- This is the stiff member of an extension that makes a middle finger 100 mm longer. It holds the fingertip, carries the gripping side and slides for length.
- Datum: z = 0 at the soft skin's root, z toward the new tip, -y the back, y = 0 the finger's centre.
- Fingertip: 15 x 12.5 mm, ending at z = 6. It sinks into a foam pad that fills z = 4 to 9.
- Foam strip: 13 mm wide, 8 mm thick, z = 11 to 102, round-ended, palm face at y = 6.
- Cast silicone skin: 21 x 18 mm outside, tip at z = 106, at least 2 mm thick on the back beyond z = 15. It must not pull off.
- Rearward it slides under a cover 19 mm wide inside, roof at y = -11, roof 30 mm long. The cover's front stands at z = -3 to -23.
- An M3 bolt, 5.5 mm behind that front, draws up a 7 x 7 x 1.9 mm nut with up to 240 N. The bolt ends flush with the nut.
- Loads: 5 N toward the back at z = 94; 10 N lengthwise.
- Five a year, worn on skin.

The pinch puts about 0.5 N m into the root, so the layers must run lengthwise. The core is printed in PETG on its back.

Ahead of the thimble it is a trough: 5 mm of back under the foam's middle, and flanks 2 mm thick at mid-depth that deepen toward the root. Two dimples, 4 mm wide and 1.5 mm deep, key the silicone.

The thimble's bore is 16 x 13 mm with a 1.2 mm wall. Behind it the palm side opens and leaves a tongue that ends at z = -33, which just reaches the roof's rear edge at the shortest setting. Its edges run into the ring with a 14 mm radius, where bending peaks.

The nut slides in a 7.4 mm wide tunnel, open at the tail, under two 1.3 mm ledges. At 240 N they carry 240 / 25.3 = 9.5 MPa. The 3.3 mm slot is 23 mm long, so its ends stop the bolt after 20 mm. Under the slot the floor is 0.8 mm thick and stays 0.5 mm clear of the bolt, so no steel touches the finger.

The part in CadQuery (millimetres):

```python
"""Middle core."""

import math
import cadquery as cq

wide, deep, shell, bore, bore_deep, pulp_deep = 21, 18, 35, 16, 13, 8
shortest, longest = 3, 23
PLAY = 0.3  # between printed faces that run on each other
EASE = 0.5  # radius of the edges that meet the wearer's skin
ADDED = 100
LAP = 6  # skin round the fingertip
TIP = LAP + ADDED
BACK_SKIN = 2
PULP_SKIN = 3
PAD = 5
PAD_SUNK = 2
SEAT = 2  # wall on which the pad lies
PAD_AT = LAP - PAD_SUNK
THIMBLE_TOP = PAD_AT + PAD + SEAT
NECK = 4  # taper from thimble to bone
CORE_WALL = 1.2  # of the thimble and the tongue's flanks
BONE_FLANK, BONE_EDGE = 2, 2.5  # the bone is a trough for the foam: its flanks' thickness, and the y of their edges
BONE_RISE, BONE_RAMP = 1, 30  # the flanks deepen toward the thimble
KEY_HOLE, KEY_DEEP, KEYS_AT = 4, 1.5, (45, 80)  # dimples that key the silicone
TONGUE_EDGE, TAIL_EDGE = 3, -2  # y of the tongue's edges: deep at the ring, where they carry the pinch, and above the finger's widest line at the tail
TAIL_LONG, TAIL_EASE, TAIL_TAPER = 4, 0.5, 10  # the tongue's end is eased where it bears on the finger's back
RING_BACK = 5  # whole ring behind the skin: the finger's pulp rests in it, and the mould shuts on it
ROOT_ROUND = 14  # the tongue's edges sweep into the ring, where the pinch bends them most
CROWN_FLAT, CROWN_STEP, CROWN_RAMP = 7, 1.7, 3  # the tongue's back is flat under the clamp, and runs out toward the skin
FLOOR, TIP_GAP, LEDGE, SHANK_SLOT, TUNNEL_PLAY = 0.8, 0.5, 1.3, 3.3, 0.4
TEE, TEE_THICK, TEE_CORNER = 7, 1.9, 0.8
SHELL_BACK = 5  # the cover is hinged at the finger joint, and its roof begins so far ahead of the hinge
KNOB_BACK = 5.5  # knob from the shell's front
SCREW = 3

half = bore / 2 + CORE_WALL  # of the thimble
crown = bore_deep / 2 + FLOOR + TIP_GAP + TEE_THICK + LEDGE  # height of the tongue's back, on which the shell's roof lies
shoulder = half - CROWN_FLAT / 2
long, travel = shell - SHELL_BACK + shortest, longest - shortest
front = -shortest - KNOB_BACK


def back_of(half):
    """Half the depth of that oval round the fingertip which is twice half wide: bore, thimble and the skin's root run parallel."""
    return half - (bore - bore_deep) / 2


def oval(half, z=0):
    return cq.Workplane("XY", origin=(0, 0, z)).slot2D(2 * half, 2 * back_of(half))


def shank(under, start):
    """The oval shank with its round tip, so far under the skin's face."""
    w, d, dome = wide - 2 * under, deep - 2 * under, TIP - wide / 2
    rod = cq.Workplane("XY", origin=(0, 0, start)).slot2D(w, d).extrude(dome - start)
    tip = (
        cq.Workplane("XY", origin=(0, 0, dome))
        .moveTo(0, -d / 2)
        .lineTo(-(w - d) / 2, -d / 2)
        .threePointArc((-w / 2, 0), (-(w - d) / 2, d / 2))
        .lineTo(0, d / 2)
        .close()
        .revolve(180, (0, 0), (0, 1))
    )
    return rod.union(tip)


def rooted_shank(under, taper):
    """A root as long as the thimble, which tapers to the shank."""
    neck = (
        oval(half, THIMBLE_TOP)
        .workplane(offset=taper)
        .slot2D(wide - 2 * under, deep - 2 * under)
        .loft()
    )
    return oval(half).extrude(THIMBLE_TOP).union(neck).union(shank(under, THIMBLE_TOP + taper))


def pulp():
    """The foam on the gripping side, with its round end toward the tip."""
    w, length = wide - 2 * (BACK_SKIN + BONE_FLANK), TIP - wide / 2 - THIMBLE_TOP
    return (
        cq.Workplane("XZ", origin=(0, deep / 2 - PULP_SKIN, THIMBLE_TOP))
        .moveTo(-w / 2, 0)
        .lineTo(w / 2, 0)
        .lineTo(w / 2, length)
        .threePointArc((0, length + w / 2), (-w / 2, length))
        .close()
        .extrude(pulp_deep)
    )


def bone():
    """Thimble, neck and the trough along the back, as silicone and foam meet them."""
    palm = (
        cq.Workplane("YZ")
        .polyline([
            (half, THIMBLE_TOP),
            (half, TIP),
            (BONE_EDGE, TIP),
            (BONE_EDGE, THIMBLE_TOP + BONE_RAMP),
            (BONE_EDGE + BONE_RISE, THIMBLE_TOP),
        ])
        .close()
        .extrude(half + 1, both=True)
    )
    keys = (
        cq.Workplane("XZ", origin=(0, -(deep / 2 - BACK_SKIN), 0))
        .pushPoints([(0, z) for z in KEYS_AT])
        .circle(KEY_HOLE / 2)
        .extrude(-KEY_DEEP)
    )
    return rooted_shank(BACK_SKIN, NECK).cut(palm).cut(pulp()).cut(keys)


def tongue_outside():
    """Ring and tongue before they are opened: the thimble's oval, with a thicker back for the clamp."""
    low = half + CROWN_STEP
    high = low + CROWN_RAMP
    ramp = (
        oval(low)
        .workplane(offset=-CROWN_RAMP)
        .slot2D(2 * high, 2 * back_of(high))
        .loft()
    )
    body = ramp.union(oval(high, -CROWN_RAMP).extrude(CROWN_RAMP - long))
    # A section with a flat back and round shoulders
    palm = back_of(half)
    flat = half - palm
    section = (
        cq.Workplane("XY")
        .moveTo(flat, palm)
        .lineTo(-flat, palm)
        .tangentArcPoint((-half, 0), relative=False)
        .lineTo(-half, shoulder - crown)
        .tangentArcPoint((shoulder - half, -crown), relative=False)
        .lineTo(half - shoulder, -crown)
        .tangentArcPoint((half, shoulder - crown), relative=False)
        .lineTo(half, 0)
        .tangentArcPoint((flat, palm), relative=False)
        .close()
        .extrude(-long)
    )
    return body.intersect(section)


def palm_opening():
    """What is cut from the palm side behind the ring, and leaves the tongue."""
    return (
        cq.Workplane("YZ")
        .polyline([
            (TONGUE_EDGE, -RING_BACK),
            (TAIL_EDGE, -long),
            (half + ROOT_ROUND, -long),
            (half + ROOT_ROUND, -RING_BACK),
        ])
        .close()
        .extrude(half + 1, both=True)
        .edges(cq.selectors.NearestToPointSelector((0, TONGUE_EDGE, -RING_BACK)))
        .fillet(ROOT_ROUND)
    )


def in_mouth(edge):
    """Whether an edge behind the skin, ahead of the tail's end, lies on the bore."""
    x, y, z = edge.positionAt(0.5).toTuple()
    radius = bore_deep / 2
    across = max(abs(x) - (bore / 2 - radius), 0)
    return -long + 0.1 < z < -0.1 and math.hypot(across, y) < radius + 0.01


part = (
    bone()
    .union(tongue_outside())
    .cut(oval(bore / 2, -long).extrude(long + PAD_AT + PAD))
    .cut(palm_opening())
)
# The tongue's inner edges and the thimble's mouth are rounded
part = part.edges("not |Z").filter(in_mouth).fillet(EASE)
part = part.cut(oval(bore / 2 + TAIL_EASE, -long).extrude(TAIL_LONG, taper=TAIL_TAPER))

# Tunnel for the T-nut, which is pushed in from the tail; under the slot it is deeper, and clears the bolt's tip
for reach, depth in ((long, TEE_THICK + PLAY), (travel + TEE / 2 + PLAY + SCREW / 2, TEE_THICK + TIP_GAP)):
    tunnel = (
        cq.Workplane("XZ", origin=(0, LEDGE - crown, front + TEE / 2 + PLAY))
        .center(0, -reach / 2)
        .rect(TEE + TUNNEL_PLAY, reach)
        .extrude(-depth)
        .edges("|Y")
        .edges(">Z")
        .fillet(TEE_CORNER)
    )
    part = part.cut(tunnel)

# Slot for the shank of the bolt ISO 4017 M3; its ends stop the slide
slot = (
    cq.Workplane("XZ", origin=(0, -crown, front - travel / 2))
    .slot2D(travel + SCREW, SHANK_SLOT, 90)
    .extrude(-LEDGE)
)
result = part.cut(slot)
```
